Design the floor base of a six-axis sealing robot, 300 a year. Heights are from the floor, on the vertical turning axis.

- Floor: four M20 anchors on a 420 mm square.
- Reducer: 186 mm pilot, twelve M10 screws on a 204 mm circle, seat at 409 mm. Its body reaches down to 375 mm and runs in oil.
- Above: a 490 mm disc turns with its underside at 358 mm. Its middle is a bell that turns over the reducer, 238 mm across inside.
- Cables: two 42 mm conduits roll round the axis at radii of 149 and 194 mm, from about 25 mm up to the disc. Their lines leave on one side, through a flat lid 356 mm wide and 249 high; only the two sealant hoses leave beside it, through M16 x 1.5 unions in one flank, and the earth lead ends on an M8 screw in the other.
- Crash stop: a 25 mm rod lies across that side, 267 mm from the axis and 330 mm up. It is held 154 to 176 mm either side of centre, and takes 26 kN along its length.

The arm tilts the base with up to 3,000 Nm. Sealant and wash water drip in.

The base has to hold a reducer high up and leave a ring-shaped room round it for the conduits. That gives a tower inside a drum, joined only by the floor. I cast it in ductile iron, in sand with two cores: iron is stiff, and weight down here loads no motor.

The tower is 230 mm across, so the M10 threads keep 8 mm of metal outside them and the bell clears it by 4. The drum's wall is 8 mm and it ends at 352 mm, 6 below the turning disc. The joining floor carries the tilting moment and is 18 mm thick; I estimate 40 MPa in it. When the arm tilts it over a corner, one anchor sees 3,000 / 0.594 = 5.1 kN.

The underside is relieved by 6 mm over a 410 mm circle, so the foot bears near its anchors. A closed sump under the reducer keeps its oil, and four 8 mm holes drain the trough into the relief. The foot bears on the floor all round the relief and would hold the water there, so a groove 20 mm wide and 7 deep leads it out through the foot's edge, on the side away from the lid. A box on one side takes the lid, and two 22 mm lugs on its roof hold the rod. The lid's face is 305 mm high: without draft it wouldn't leave the sand cleanly, and left as cast it wouldn't be flat. So it is cast with 1.2 degrees of draft and with stock, 3 mm at the top and 9 at the floor, and milled flat at 288 mm from the axis.

CAD program (CadQuery, mm):

```python
"""Base."""

import math
import cadquery as cq

stock = 3  # on cast faces that are machined
draft = 1.5
lead_in = 0.6
pitches = {3: 0.5, 4: 0.7, 5: 0.8, 6: 1, 8: 1.25, 10: 1.5, 12: 1.75}
ways = {"+X": (1, 0, 0), "-X": (-1, 0, 0), "+Y": (0, 1, 0), "-Y": (0, -1, 0), "+Z": (0, 0, 1), "-Z": (0, 0, -1)}


def facing(way, x=0, y=0, z=0):
    """The plane through a point that looks along one of the axes."""
    return cq.Plane((x, y, z), (0, 1, 0) if way[1] == "X" else (1, 0, 0), ways[way])


def shifted(plane, x, y, z=0):
    """The same plane with its origin at a local point."""
    return cq.Plane(plane.toWorldCoords((x, y, z)), plane.xDir, plane.zDir)


def polar(r, angle):
    return r * math.cos(math.radians(angle)), r * math.sin(math.radians(angle))


def ring(circle, count, start=0):
    return [polar(circle / 2, start + 360 * k / count) for k in range(count)]


def corners(length, width):
    return [(x * length / 2, y * width / 2) for x in (-1, 1) for y in (-1, 1)]


def outline(plane, points):
    """A closed wire through points (x, y), or (x, y, radius) at a rounded corner."""
    spots, runs = [cq.Vector(p[0], p[1], 0) for p in points], []
    for k, (here, point) in enumerate(zip(spots, points)):
        if len(point) == 2:
            runs.append([here])
            continue
        back, on = (spots[k - 1] - here).normalized(), (spots[(k + 1) % len(spots)] - here).normalized()
        half = back.getAngle(on) / 2
        reach, rise = point[2] / math.tan(half), point[2] / math.sin(half) - point[2]
        runs.append([here + back * reach, here + (back + on).normalized() * rise, here + on * reach])
    last = runs[-1][-1]
    wire = cq.Workplane(plane).moveTo(last.x, last.y)
    for run in runs:
        if (run[0] - last).Length > 1e-6:
            wire = wire.lineTo(run[0].x, run[0].y)
        if len(run) == 3:
            wire = wire.threePointArc(run[1], run[2])
        last = run[-1]
    return wire.close()


def spin(points, plane=facing("+Z")):
    """Revolves a (radius, height) profile about the plane's normal."""
    upright = cq.Plane(plane.origin, plane.xDir, plane.yDir * -1)
    return outline(upright, points).revolve(360, (0, 0, 0), (0, 1, 0))


def rounded(length, width, corner):
    return cq.Sketch().rect(length, width).vertices().fillet(corner)


def flat(floor, length, width, rise):
    """A milled rectangle: its floor, and all that stands up to rise above it."""
    return cq.Workplane(floor).rect(length, width).extrude(rise)


def seat(floor, d, rise):
    """A milled round floor."""
    return cq.Workplane(floor).circle(d / 2).extrude(rise)


def holes(face, points, d, depth):
    """Through holes that run into a face."""
    return cq.Workplane(face).workplane(offset=1).pushPoints(points).circle(d / 2).extrude(-depth - 1)


middle = [(0, 0)]


class Cycloid:
    """Output face at z = 0, the unit below it; depths are positive."""

    def __init__(self, case_circle, pilot, screw, length, back):
        self.case_circle = case_circle
        self.pilot = pilot
        self.screw = screw
        self.length = length
        self.back = back

    @property
    def case_screws(self):
        return ring(self.case_circle, 12, 15)


main_gear = Cycloid(case_circle=204, pilot=186, screw=10, length=80, back=46)
plug_thread = 12  # oil plugs and gauge cartridges, M12 x 1.5
foot_size, foot_thick, foot_corner = 500, 18, 60
anchor_square, anchor_hole = 420, 22  # for M20
drum_foot_r, drum_top_r, drum_height = 238, 229, 352
base_wall, base_floor, base_relief, relief_d = 8, 18, 6, 410  # the floor carries the tower, at 40 MPa under 3,000 Nm
trough_floor = base_relief + base_floor
box_face = 288
box_width = 364
box_height = 305
box_wall = 14
box_window = (300, 204)
box_window_z = 176
a1_face = 455  # the A1 reducer's output
tower_top, tower_r = a1_face - main_gear.back, 115
sump_floor, sump_wall = a1_face - main_gear.length - 6, 10
lid_screws = [(y, z) for y in (-164, 0, 164) for z in (62, 290)]
plate_posts = [(y, z) for y in (-164, 164) for z in (165, 260)]
box_lean = 1.2
box_stock = 10  # room for the stock on the lid's face, which leans too: 3 at the top and 9.4 at the floor
earth_screws, wall_pad = [(255, 120), (255, 265)], 13
earth_spot = (20, 2)  # a bare spot face under each earth screw
earth_seat = cq.Plane((0, -box_width / 2 - 4, 0), (1, 0, 0), (0, *polar(1, 180 - box_lean)))
fitting_thread, sealant_inlets = 16, [(-245, 120), (-245, 70)]  # feed and return
inlet_seat = cq.Plane((0, box_width / 2 + 4, 0), (-1, 0, 0), (0, *polar(1, box_lean)))
trough_drains = ring(340, 4, 45)
loop_start = 70
HARNESS_CLAMP = cq.Plane((0, 0, trough_floor), (*polar(1, loop_start), 0), (0, 0, 1))
harness_screws = [(165, 17), (200, 17)]
drain_hose, drain_way = 12, facing("+X", 98, 87, 130)  # from the A1 sump through the tower to the lid
rod_d, rod_x, rod_z, slider_floor = 25, 267, 330, box_height - 2  # the A1 drag stop, which lets the column turn 186 degrees each way
slider_size, slider_travel, ring_buffer = (34, 50), 57, (40, 12)
crush_sleeve = (rod_d + 1, 30, 60)  # bore, outside, length
rod_lug = (slider_size[1] / 2 + slider_travel + ring_buffer[1] + crush_sleeve[2], 22)  # where it begins, and its thickness
rod_half = sum(rod_lug)
a1_gauge, a1_notch = polar(225, 130), drum_height - 2
oil_drain = facing("-Z", z=sump_floor - sump_wall)

# the casting
body = (
    cq.Workplane("XY", origin=(0, 0, -stock))
    .placeSketch(rounded(foot_size, foot_size, foot_corner))
    .extrude(foot_thick + stock, taper=3)
)
body = body.union(spin([
    (0, 0), (drum_foot_r + 9, 0), (drum_foot_r + 9, foot_thick - 1), (drum_foot_r, foot_thick + 8, 8), (drum_top_r, drum_height, 3),
    (tower_r + 1, drum_height), (tower_r, tower_top + stock), (0, tower_top + stock),
]))
low, high = (box_width / 2 + 4 - z * math.tan(math.radians(box_lean)) for z in (-stock, box_height))
body = body.union(
    outline(facing("+X", 100), [(-low, -stock), (low, -stock), (high, box_height, 10), (-high, box_height, 10)])
    .extrude(box_face + box_stock - 100)
)
toe, brow = (box_face + stock + (box_height - z) * math.tan(math.radians(box_lean)) for z in (-10, box_height + 10))
body = body.cut(
    outline(facing("-Y", y=200), [(toe, -10), (320, -10), (320, box_height + 10), (brow, box_height + 10)]).extrude(400)
)  # the lid's face leans too
lug_y = (rod_half + rod_lug[0]) / 2
body = body.union(
    cq.Workplane("XY", origin=(rod_x, 0, box_height - base_wall / 2))
    .pushPoints([(0, -lug_y), (0, lug_y)])
    .placeSketch(rounded(40, rod_lug[1], 4))
    .extrude(drum_height - box_height + base_wall / 2, taper=draft)
)
body = body.cut(spin([
    (0, sump_floor), (main_gear.pilot / 2 - 4, sump_floor, 3), (main_gear.pilot / 2 - stock, tower_top + stock), (0, tower_top + stock),
]))  # the A1 reducer's sump

tower_room = spin([
    (0, -stock), (relief_d / 2, -stock), (relief_d / 2 - 2, base_relief, 4), (tower_r - 1, base_relief, 8),
    (tower_r - 8, sump_floor - sump_wall, 12), (0, sump_floor - sump_wall),
])

# The trough in which the harness loop lies, and the connector box.
room = spin([
    (tower_r + 8, trough_floor, 8), (drum_foot_r - base_wall, trough_floor, 8), (drum_top_r - base_wall, drum_height), (tower_r + 1, drum_height),
])
inside, ceiling = box_width / 2 - base_wall, box_height - base_wall
sides = [(-inside - 3, trough_floor + 1, 8), (inside + 3, trough_floor + 1, 8), (inside - 2, ceiling, 6), (2 - inside, ceiling, 6)]
room = room.union(outline(facing("+X", 130), sides).extrude(box_face - box_wall - 130))
for wall, points, r in ((earth_seat, earth_screws, 11), (inlet_seat, sealant_inlets, 15)):
    for x, z in points:
        room = room.cut(spin([(0, -wall_pad), (r, -wall_pad), (r + 6, 0), (0, 0)], shifted(wall, x, z)))
room = room.union(
    cq.Workplane(facing("+X", box_face - box_wall, z=box_window_z))
    .placeSketch(rounded(*box_window, 16))
    .extrude(box_wall + box_stock)
)

base = body.cut(room).cut(tower_room)

# milled faces
bore_r, bore_depth = main_gear.pilot / 2, tower_top - sump_floor - 4
base = (
    base
    .cut(holes(facing("-Z", z=base_relief), trough_drains, 8, base_floor + 1))
    .cut(flat(facing("-Z", x=25), 560, 510, stock))
    .cut(flat(facing("-Z", -225, z=base_relief + 1), 60, 20, base_relief + stock + 1))  # leads the water from the relief out through the foot's edge
    .cut(flat(facing("+X", box_face, z=box_height / 2), 380, 320, box_stock))  # the lid's seat
    .cut(seat(facing("+Z", z=tower_top), 2 * tower_r + 6, stock))
    .cut(spin(
        [(0, 0), (bore_r, 0), (bore_r, bore_depth - lead_in), (bore_r + lead_in, bore_depth), (0, bore_depth)],
        facing("+Z", z=sump_floor + 4),
    ))
)

# blind taps for the reducer's case, ending in the drill's point
screw_r, screw_depth, pitch = main_gear.screw / 2, 24, pitches[main_gear.screw]
drill = main_gear.screw - pitch
drill_depth = screw_depth + 3 * pitch
screw_hole = [
    (0, 1), (screw_r, 1), (screw_r, -screw_depth), (drill / 2, -screw_depth), (drill / 2, -drill_depth),
    (0, -drill_depth - 0.18 * drill),  # 140 degrees
]
for x, y in main_gear.case_screws:
    base = base.cut(spin(screw_hole, facing("+Z", x, y, tower_top)))

base = base.cut(
    cq.Workplane(facing("+Z", rod_x + 2, z=slider_floor))
    .placeSketch(rounded(46, 2 * rod_lug[0] - 8, 9))
    .extrude(stock)
)

# the reference notch into which a gauge cartridge's pin is pressed to zero an axis
gauge_pad = facing("+Z", *a1_gauge, a1_notch)
base = base.cut(seat(gauge_pad, 16, 5)).cut(spin([(0, 1), (2.5, 1), (2.5, -0.5), (0, -0.5 - 0.18 * 5)], gauge_pad))

for x, z in earth_screws:
    base = base.cut(seat(shifted(earth_seat, x, z, -earth_spot[1]), *earth_spot))

# through holes
base = (
    base
    .cut(holes(facing("-Z"), corners(anchor_square, anchor_square), anchor_hole, foot_thick + 2))
    .cut(holes(facing("-Z"), [(160, 220), (-160, -220)], 12, foot_thick + 2))  # locating pins
    .cut(holes(facing("+X", box_face), lid_screws + plate_posts, 6, box_wall + 1))
    .cut(holes(earth_seat, earth_screws, 8, wall_pad))
    .cut(holes(inlet_seat, sealant_inlets, fitting_thread, wall_pad))
    .cut(holes(oil_drain, middle, plug_thread, sump_wall + 1))
    .cut(holes(drain_way, middle, drain_hose + 2, 42))
    .cut(holes(HARNESS_CLAMP, harness_screws, 6, base_floor + 1))
    .cut(holes(facing("+Y", rod_x, rod_half, rod_z), middle, rod_d, rod_lug[1] + 1))
    .cut(holes(facing("-Y", rod_x, -rod_half, rod_z), middle, rod_d, rod_lug[1] + 1))
)

result = base
```
